- A gas strut lifts a mower's sheet-steel hood. This part passes its push into the hood's top.
- All sizes are from the strut's upper pivot, with the hood shut.
- Hood top: flat 1.5 mm sheet, inner face 24.5 mm above the pivot.
- Behind it a cross-stiffener hangs 22 mm down from the sheet; its front face is 22 mm aft of the pivot.
- Strut: eye 10 mm wide, on a shoulder screw 8 mm diameter by 10 mm with an M6 thread. Its 18 mm body starts 20 mm from the pivot and runs forward, 9 to 13 degrees downward as the hood moves.
- Force: 600 N nominal, allow 800 N, along the strut toward the stiffener.
- Made for 60 hoods a year, one each.

Thin sheet can't take a point load, so the rib's main task is to spread 800 N. The force acts 24.5 mm below the sheet, a moment of about 19 N m. I make the rib 152 mm long, so that this becomes a couple of only some 130 N at its ends. The strut also pushes up, with as much as 180 N at 13 degrees, and most of that lands at the rear. In all the rear end presses up with some 280 N, where the stiffener backs the sheet, and the front end pulls down with some 100 N.

Its rear edge butts against the stiffener and is as deep, 22 mm. The push therefore goes straight into that piece as well as along the weld to the sheet.

The rib is laser-cut from 6 mm S235 and welded on. Round the pivot it has a 10 mm radius and a hole tapped M6 for the shoulder screw. Ahead of the pivot the lower edge climbs to 15 mm below the sheet, because the strut's thick body passes there. From there it tapers to 8 mm at the front, where little load is left.

CAD program (build123d, mm):

```python
"""Hood rib. Takes the gas spring's push.
Drawn from the side, x forward and y up. The strut's upper pivot is at STRUT_TOP, not at the origin;
z = 0 is the middle of the rib's thickness, 8 beside the middle of the strut's eye."""

import math
from build123d import *

LUG_T = 6
DECK = 348
HOOD_T = 1.5
HOOD_TOP = DECK - HOOD_T
STRUT_TOP = (-450, 322)
BOW_X = STRUT_TOP[0] - 22
BOW_H = 22


def polar(r, angle, centre=(0, 0)):
    return centre[0] + r * math.cos(math.radians(angle)), centre[1] + r * math.sin(math.radians(angle))


def heading(a, b):
    return math.degrees(math.atan2(b[1] - a[1], b[0] - a[0]))


def outline(*corners):
    """A flat face through corners (x, y), or (x, y, radius) where it is rounded."""
    face = Face(Wire.make_polygon([c[:2] for c in corners]))
    for x, y, *radius in corners:
        if radius:
            face = face.fillet_2d(radius[0], [face.vertices().sort_by_distance((x, y, 0))[0]])
    return face if face.normal_at().Z > 0 else -face


def round_end(before, centre, radius, after):
    """The corner of an anticlockwise outline that runs from before, round a circle, to after."""
    a = heading(centre, before) + math.degrees(math.acos(radius / math.dist(centre, before)))
    b = heading(centre, after) - math.degrees(math.acos(radius / math.dist(centre, after)))
    half = (b - a) % 360 / 2
    return (*polar(radius / math.cos(math.radians(half)), a + half, centre), radius)


def holes(d, points):
    """Cuts round holes in the sketch that is being drawn."""
    with Locations(*points):
        Circle(d / 2, mode=Mode.SUBTRACT)


back, front = (BOW_X, HOOD_TOP), (STRUT_TOP[0] + 130, HOOD_TOP)
heel, knee = (BOW_X, HOOD_TOP - BOW_H), (STRUT_TOP[0] + 24, HOOD_TOP - 15)
with BuildPart() as rib:
    with BuildSketch():
        add(outline(back, heel, round_end(heel, STRUT_TOP, 10, knee), (*knee, 10), (front[0], HOOD_TOP - 8), front))
        holes(6, [STRUT_TOP])
    extrude(amount=LUG_T / 2, both=True)

result = rib.part
```
